- The deck carries a drone's electronics and draws heat from its cruise motor controller, about 10 W.
- Datum: midway between the front pair of pod inserts; x to the left, y aft.
- M3 inserts: (±45, 0), (±45, 114), (±26, 194).
- On top: autopilot at (-21.5, 10), holes ±15 × ±21; computer at (20.5, 15), holes ±16 × ±26; radio at (0, 161), holes ±19 across. All take M2.5 screws from below.
- Power board at (0, 99), its underside 6 mm above the inserts' faces, M3 holes ±38 × ±38.
- Underneath: controller, 28 × 56, at (24, 86), M2.5 screws at (15, 70) and (33, 108).
- Two 4 mm leads drop at x = -2, y = 82 and 94; the 21 × 10 plug on their ends passes the deck too. Signal leads with 8 × 4 plugs drop near (-11, 47).
- Room: 104 wide at the front, 70 at the rear pair; nothing ahead of y = -37.
- Load: 0.35 kg at 3 g, 10 N. 200 a year.

Every interface lies in one plane, and one module needs a heat path. That points to a flat aluminium sheet, laser-cut from 5052, 1.21 mm thick. Plastic would hold 10 N as well, but would not spread the controller's heat.

The deck is 98 mm wide along the front and middle screws, then narrows with the pod and ends in two ears at the rear inserts. Corners have 3 mm radii.

Six slots take out metal between the module screws. One of them, 30 × 16, lets the controller's leads drop from the board. No slot lies over the controller, so almost all of its 28 × 56 base lies against metal.

The board's four holes are 4.2 mm, for pressed-in standoffs 6 mm long, so nobody has to hold a nut under the deck. A 14 mm hole takes a rubber grommet whose 11 mm bore passes the 8 × 4 plugs.

The part in FreeCAD (millimetres):

```python
"""Avionics deck. Carries every module, and cools the cruise motor's controller.
The origin lies 14 mm ahead of the brief's datum, so y here is the brief's y + 14; z = 0 on the inserts' faces."""

import FreeCAD as App
import Part
from FreeCAD import Vector

DECK_T = 1.21
DECK_SCREWS = [(s * x, y) for x, y in ((45, 14), (45, 128), (26, 208)) for s in (1, -1)]
DECK_OUTLINE = [(49, -3), (49, 136), (43, 157), (26, 166), (26, 196), (30, 203), (30, 214), (20, 214), (14, 197)]
DECK_WINDOWS = [(-2, 102, 30, 16, 90), (-21.5, 24, 46, 21, 90), (20.5, 29, 56, 23, 90), (-29, 105, 48, 22, 90), (0, 143, 60, 18, 0), (0, 175, 30, 24, 0)]  # x, y, length, width, angle
BOARD_Y = 113
BOARD_HOLES = [(x, y) for y in (-38, 38) for x in (38, -38)]
GROMMET_HOLE = 14
GROMMET_AT = (-11, 61)
AUTOPILOT = ((39, 52, 17), (-21.5, 24), [(x, y) for x in (-15, 15) for y in (-21, 21)])
RADIO = ((48, 32, 12), (0, 175), [(-19, 0), (19, 0)])
COMPUTER = ((42, 62, 20), (20.5, 29), [(x, y) for x in (-16, 16) for y in (-26, 26)])
CRUISE_ESC = ((28, 56, 9), (24, 100), [(9, -16), (-9, 22)])
CLINCH_HOLE = 4.2
CLEAR = {2: 2.4, 2.5: 2.9, 3: 3.4, 4: 4.3}


def deck_holes():
    modules = [(at[0] + x * way, at[1] + y, CLEAR[2.5]) for (_, at, holes), way in ((AUTOPILOT, 1), (RADIO, 1), (COMPUTER, 1), (CRUISE_ESC, -1)) for x, y in holes]
    return [*modules, *((x, y, CLEAR[3]) for x, y in DECK_SCREWS), *((x, BOARD_Y + y, CLINCH_HOLE) for x, y in BOARD_HOLES), (*GROMMET_AT, GROMMET_HOLE)]


def slot(x, y, length, width, angle):
    r = width / 2
    c = length / 2 - r
    sides = [
        Part.LineSegment(Vector(-c, -r, 0), Vector(c, -r, 0)),
        Part.Arc(Vector(c, -r, 0), Vector(c + r, 0, 0), Vector(c, r, 0)),
        Part.LineSegment(Vector(c, r, 0), Vector(-c, r, 0)),
        Part.Arc(Vector(-c, r, 0), Vector(-c - r, 0, 0), Vector(-c, -r, 0)),
    ]
    face = Part.Face(Part.Wire([side.toShape() for side in sides]))
    face.Placement = App.Placement(Vector(x, y, 0), App.Rotation(Vector(0, 0, 1), angle))
    return face.extrude(Vector(0, 0, DECK_T))


outline = [Vector(x, y, 0) for x, y in DECK_OUTLINE + [(-x, y) for x, y in DECK_OUTLINE[::-1]]]
deck = Part.Face(Part.makePolygon(outline + outline[:1])).extrude(Vector(0, 0, DECK_T))
deck = deck.makeFillet(3, [e for e in deck.Edges if e.BoundBox.ZLength > DECK_T / 2])

cuts = [slot(*window) for window in DECK_WINDOWS]  # the cruise controller's plug and its leads pass through the first
cuts += [Part.makeCylinder(d / 2, DECK_T, Vector(x, y, 0)) for x, y, d in deck_holes()]

result = deck.cut(cuts)
Part.show(result)
```
